A water monitor's barrel tips on this hollow axle, which also feeds it from both ends. Distances are from the barrel's middle, driven side positive.

- Tee: bores 64 mm from −55.4 to −34 and 67 mm from −34 to 54, slid on from the idle end; 6 mm lock pin at −49, opposite the barrel. The barrel's bore is 60 mm.
- 5 mm balls on a 63.8 mm circle at −66.5 and 67.5, in rings of 64 mm bore. A dirt ring of 2 mm cord sits at 59.2 on each side.
- Worm wheel, 60 mm bore, from 75 to 89; key 5 × 5 × 12 mm; 100 N m driven, 191 N m when someone pulls at the nozzle.
- Seals slide on 54 mm from 93 to 109 at both ends.
- An 8 mm stop pin at −76.5, its tip at 28.6 mm radius, allows 135° plus 6° at each end. It stands 250° round from level ahead, over the top; the barrel tips from 45° below level to 90° above.
- Two inductive limit switches at −87.5, 9° to either side of the stop pin, their tips at 32.3 mm radius, sense the ends of the pin's recess.
- Arms pull outward with up to 2.7 kN. 1,200 L/min of fresh water. 400 a year.

Race, seal land and gear seat on one axle ask for a hard, true surface: 420 stainless, turned, milled, hardened and ground.

A 48 mm bore leaves 3 mm of wall under the seal lands. Both ends together offer 3,620 mm², so the water runs at 5.5 m/s. A window 60 × 46 mm in the middle lets it into the barrel.

The tee's seats measure 63.96 and 66.96 mm, each with an O-ring groove. The step between them saves the idle ring as the tee slides on: that ring stands about 64.8 mm across, so the edge of the barrel's opening, in the 67 mm bore, passes over it without touching. On the driven side the diameters fall from 67 to 63.6, 60.1 and 54 mm, so race ring and wheel go on from that end; the wheel's seat has 0.09 mm of shrink.

The stop is an arc milled into the idle journal, with its floor at 28.2 mm radius, 0.4 mm below the pin. Each end finishes in a round seat of 8.2 mm, so the pin beds on a surface and not on an edge.

The model, in CadQuery:

```python
"""Trunnion. From the barrel's middle, x runs to the driven side, z along the barrel and y to its top."""

import functools
import math
import cadquery as cq

ELEVATION_RANGE = (-45, 90)  # from level
BALL = 5
RACE_R, RACE_PLAY = 2.7, 0.02  # a race is two arcs that meet the ball at 45 degrees
RACE_SHIFT = (RACE_R - BALL / 2 - RACE_PLAY) * math.sqrt(0.5)  # of each arc's centre from the ball's, both ways
RACE_DEEP = math.sqrt(RACE_R ** 2 - RACE_SHIFT ** 2) - RACE_SHIFT
LAND_GAP = 0.2  # a side, between a land and its race ring
SHRINK = 0.09
SLIP = 0.04  # play of the tee on its seats
DIRT_CORD = 2
SQUEEZE, STILL_SQUEEZE = 0.11, 0.2  # of rings that slide, which are fitted with silicone grease, and of those that don't
GROOVE_WIDE = 1.35  # groove width in cords
SEAL_LAND = 16
WHEEL_WIDE = 14
KEY_W = 5
KEY_IN_SHAFT = 3
ELEVATION_KEY_L = 12
TEE_DRIVE_END = 54
TEE_IDLE_END = 55.4
CROSS_R = 38
JOURNAL_BORE_R = 24  # both ends together are wider than the barrel's bore
ELEVATION_RACE, WHEEL_SEAT, JOURNAL_SEAL = 64, 60, 54
TEE_SEATS, TEE_STEP, TEE_RINGS = (ELEVATION_RACE, 67), -34, (-41, 40)  # idle and driven side: the step keeps each ring clear of the barrel's opening
JOURNAL_DIRT, IDLE_ROW, DRIVE_ROW, ROOM_END = 59.2, 66.5, 67.5, 93
JOURNAL_END = ROOM_END + SEAL_LAND
WINDOW_W, WINDOW_FLOOR = 46, 5  # opens the trunnion to the barrel
LOCK_PIN_D, LOCK_PIN_L, LOCK_PIN_X = 6, 10, -49
IDLE_LAND_END = 90.5
WHEEL_X = 82
IDLE_STOP_ANGLE = 250
STOP_X, STOP_FLOOR, STOP_FROM, STOP_CUTTER = 76.5, 28.2, 72, 8  # arc recess for the stop pin
STOP_SPARE, STOP_SEAT = 6, 8.2  # degrees past the range, the pin beds in a round seat at each end of it
BARREL_BORE_R = 30


def half_section(points, plane):
    section = cq.Workplane(plane).moveTo(*points[0])
    for x, y, *radius in points[1:]:
        section = section.radiusArc((x, y), radius[0]) if radius else section.lineTo(x, y)
    return section.close()


def race(bore, z):
    """Ball groove in a land; z rises."""
    r, middle = bore / 2 - LAND_GAP, ball_circle(bore)
    half = math.sqrt(RACE_R ** 2 - (LAND_GAP / 2 + RACE_SHIFT) ** 2) - RACE_SHIFT
    return [(r, z - half), (middle - RACE_DEEP, z, RACE_R), (r, z + half, RACE_R)]


def ball_circle(bore):
    return bore / 2 - LAND_GAP / 2


def groove(r, root, wide, z):
    return [(r, z - wide / 2), (root, z - wide / 2), (root, z + wide / 2), (r, z + wide / 2)]


def ring_groove(r, across, cord, z, squeeze=SQUEEZE):
    """In a shaft or bore of radius r; across: the diameter of the face that the ring presses on."""
    return groove(r, across / 2 + math.copysign((1 - squeeze) * cord, r - across / 2), 2 * round(GROOVE_WIDE * cord / 2, 1), z)


def trunnion_outline():
    """From the idle end to the driven one."""
    land, seal, seat, (small, large) = ELEVATION_RACE / 2 - LAND_GAP, JOURNAL_SEAL / 2, (WHEEL_SEAT + SHRINK) / 2, [(d - SLIP) / 2 for d in TEE_SEATS]
    low, high = WHEEL_X - WHEEL_WIDE / 2, WHEEL_X + WHEEL_WIDE / 2
    dirt, still = functools.partial(ring_groove, land, ELEVATION_RACE, DIRT_CORD), [ring_groove((d - SLIP) / 2, d, DIRT_CORD, x, STILL_SQUEEZE) for d, x in zip(TEE_SEATS, TEE_RINGS)]
    return [(seal - 0.7, -JOURNAL_END), (seal, 2 - JOURNAL_END), (seal, -IDLE_LAND_END), (land - 0.3, -IDLE_LAND_END), (land, 0.3 - IDLE_LAND_END), *race(ELEVATION_RACE, -IDLE_ROW), *dirt(-JOURNAL_DIRT),
            (land, -TEE_IDLE_END), (small, 1 - TEE_IDLE_END), *still[0], (small, TEE_STEP), (large - 0.3, TEE_STEP), (large, TEE_STEP + 0.3), *still[1], (large, TEE_DRIVE_END), (land, TEE_DRIVE_END),
            *dirt(JOURNAL_DIRT), *race(ELEVATION_RACE, DRIVE_ROW), (land, low), (seat, low), (seat, high - 0.5), (seal, high + 1.5), (seal, JOURNAL_END - 2), (seal - 0.7, JOURNAL_END)]


def keyway(plane, length):
    """The plane lies in the keyway's floor."""
    return cq.Workplane(plane).slot2D(length, KEY_W).extrude(KEY_W)


def along_x(side):
    """The plane of an outline that is turned about the x axis, toward that side."""
    return cq.Plane((0, 0, 0), (0, 0, -1), (0, -side, 0))


def polar(r, angle):
    return r * math.cos(math.radians(angle)), r * math.sin(math.radians(angle))


LOCK_PIN = cq.Plane((LOCK_PIN_X, 0, LOCK_PIN_L - CROSS_R), (1, 0, 0), (0, 0, -1))  # at its inner end
ELEVATION_KEY = cq.Plane((WHEEL_X + 1, 0, KEY_IN_SHAFT - WHEEL_SEAT / 2), (1, 0, 0), (0, 0, -1))
STOP_ENDS = (IDLE_STOP_ANGLE - ELEVATION_RANGE[1] - STOP_SPARE, IDLE_STOP_ANGLE - ELEVATION_RANGE[0] + STOP_SPARE)  # from the barrel, over its top
STOP_ARC = (STOP_ENDS[0] + 3, STOP_ENDS[1] - 3)

stop_middle, stop_top = sum(STOP_ARC) / 2, STOP_FLOOR + STOP_CUTTER
stop_recess = (
    cq.Workplane(cq.Plane((-STOP_FROM, 0, 0), (0, 0, 1), (-1, 0, 0)))
    .moveTo(*polar(STOP_FLOOR, STOP_ARC[0]))
    .threePointArc(polar(STOP_FLOOR, stop_middle), polar(STOP_FLOOR, STOP_ARC[1]))
    .tangentArcPoint(polar(stop_top, STOP_ARC[1]), relative=False)
    .threePointArc(polar(stop_top, stop_middle), polar(stop_top, STOP_ARC[0]))
    .tangentArcPoint(polar(STOP_FLOOR, STOP_ARC[0]), relative=False)
    .close()
    .extrude(IDLE_LAND_END - STOP_FROM)
)
stop_seat = (
    cq.Workplane("XZ")
    .polyline([
        (0, -STOP_SEAT / 2 / math.tan(math.radians(59))),  # the drill's point
        (STOP_SEAT / 2, 0),
        (STOP_SEAT / 2, CROSS_R),
        (0, CROSS_R),
    ])
    .close()
    .revolve(360, (0, 0), (0, 1))
    .translate((-STOP_X, 0, STOP_FLOOR))
)

trunnion = (
    half_section([(JOURNAL_BORE_R, -JOURNAL_END), *trunnion_outline(), (JOURNAL_BORE_R, JOURNAL_END)], along_x(1))
    .revolve(360, (0, 0), (0, 1))
    .cut(cq.Workplane("XY").workplane(offset=WINDOW_FLOOR).slot2D(2 * BARREL_BORE_R, WINDOW_W).extrude(CROSS_R))
    .cut(keyway(ELEVATION_KEY, ELEVATION_KEY_L))
    .cut(stop_recess)
)
for a in STOP_ENDS:
    trunnion = trunnion.cut(stop_seat.rotate((0, 0, 0), (1, 0, 0), -a))
trunnion = trunnion.cut(cq.Workplane(LOCK_PIN).workplane(offset=-0.2).circle(LOCK_PIN_D / 2 + 0.05).extrude(CROSS_R))

result = trunnion
```
